Please design the piece that spreads light behind a small LCD in a hand-held instrument. Take the centre of the display as datum, x along its length.

The LCD's viewing area is 47 x 27.5 mm. The glass stands 1.7 mm above the circuit board. A white reflecting film lies on the board and a matt diffusing film lies under the glass, each 0.1 mm thick, and your piece fills the space between them. The LCD's pins run down both long sides, with 33.6 mm free between the rows. Four LEDs on the board stand in a row just beyond x = −24 mm and shine along +x.

The display should look evenly lit from end to end. There is no load, and the case keeps out most of the oil. We build 3,000 instruments a year, with one in each.

Light enters at one end and has to leave evenly through the top. Clear acrylic carries it along by internal reflection until something disturbs the surface, so the design is mostly about where to disturb it.

The sheet is 1.5 mm thick, which fills the gap between the films, and 48 x 31 mm, which covers the viewing area and leaves 1.3 mm to each row of pins. One face carries 32 scored lines, 0.15 mm wide and 0.3 mm deep, and lies on the reflector. Each line throws some light upwards. The first gap between lines, at the LED end, is 2.55 mm, and each gap after it is 4% smaller. The last is about 0.75 mm, because less light is left there to turn.

A laser cuts the outline and scores the lines on the same machine. It leaves clear edges, which the LEDs need, and no mould has to be paid for.

The model, in FreeCAD:

```python
"""Light guide, drawn upside down: turn it over about x to fit it. Its scored face, on top here, then lies on the reflector, and turns the light up through the diffuser."""

import FreeCAD as App
import Part
from FreeCAD import Vector

WINDOW_W = 28.8
GUIDE_L = 48
GUIDE_W = 31
GUIDE_T = 1.5
SCORE_W = 0.15
SCORE_H = 0.3
SCORES = [1 - GUIDE_L / 2 + sum(2.55 * 0.96**n for n in range(k)) for k in range(32)]  # closer together as the LEDs' light fades


def plate(length, width, thickness, radius):
    box = Part.makeBox(length, width, thickness, Vector(-length / 2, -width / 2, 0))
    corners = [e for e in box.Edges if e.BoundBox.ZLength > thickness / 2]
    return box.makeFillet(radius, corners)


guide = plate(GUIDE_L, GUIDE_W, GUIDE_T, 0.5)
scores = [
    Part.makeBox(SCORE_W, WINDOW_W, SCORE_H, Vector(x - SCORE_W / 2, -WINDOW_W / 2, GUIDE_T - SCORE_H))
    for x in SCORES
]

result = guide.cut(scores)
Part.show(result)
```
